Two upright panels, 52 mm apart, need closing at one end to form a cooling-water jacket with a buffer trough above it. Heights are from the underside of the lower floor: 5 mm thick floors have their undersides at 0 and 55 mm, the panels end at 92 mm, and a flat lid rests there. Overfull buffer spills over the neighbouring glass at 91 mm. A bare platinum wire, 0.3 mm thick, must leave the trough over this end, 5 mm to one side of the middle, without being pinched by the lid. A moulded terminal housing is fixed to the flat outer face. The jacket holds water at up to 0.3 bar. One is needed per cell, 1,000 a year, and users look through it for leaks.

Taking the wire over the rim avoids a sealed hole below the buffer, so this end stays a plain plate with one cut in its top edge. It is routed from 6 mm clear acrylic, 52 × 92 mm, and cemented between the panels. The jacket's pressure on the roughly 50 mm square between the floors gives about 0.3 × 0.03 × 50² / 6² = 0.6 MPa.

The notch is 1 mm deep, so its bed lies at 91 mm, level with the edge where overfull buffer spills. The wire fills 0.3 mm of that depth and keeps 0.7 mm clear of the lid. A 6 mm radius makes the notch about 6.6 mm wide at the top and gives the wire a smooth bed, without a corner to lie in.

The part in build123d (millimetres):

```python
"""Terminal end."""

from build123d import *

THICK = 6
CORNER = (Align.CENTER, Align.MIN)
FOOT_H = 2
FLOOR_Z = FOOT_H + THICK
CORE_H = 111
CORE_W = 52
TOP_Z = FLOOR_Z + CORE_H
NOTCH_R = 6
CORE_FLOOR_Z = 27
RISER_Y = 5
WIRE_NOTCH = 1


def plate(length, width, thickness):
    """A plain rectangle of sheet that stands on one edge at y = 0."""
    with BuildPart() as part:
        with BuildSketch():
            Rectangle(length, width, align=CORNER)
        extrude(amount=thickness)
    return part.part


with BuildPart() as end:
    add(plate(CORE_W, TOP_Z - CORE_FLOOR_Z, THICK))
    with Locations((-RISER_Y, TOP_Z - CORE_FLOOR_Z - WIRE_NOTCH + NOTCH_R, THICK)):
        Hole(NOTCH_R)

result = end.part
```
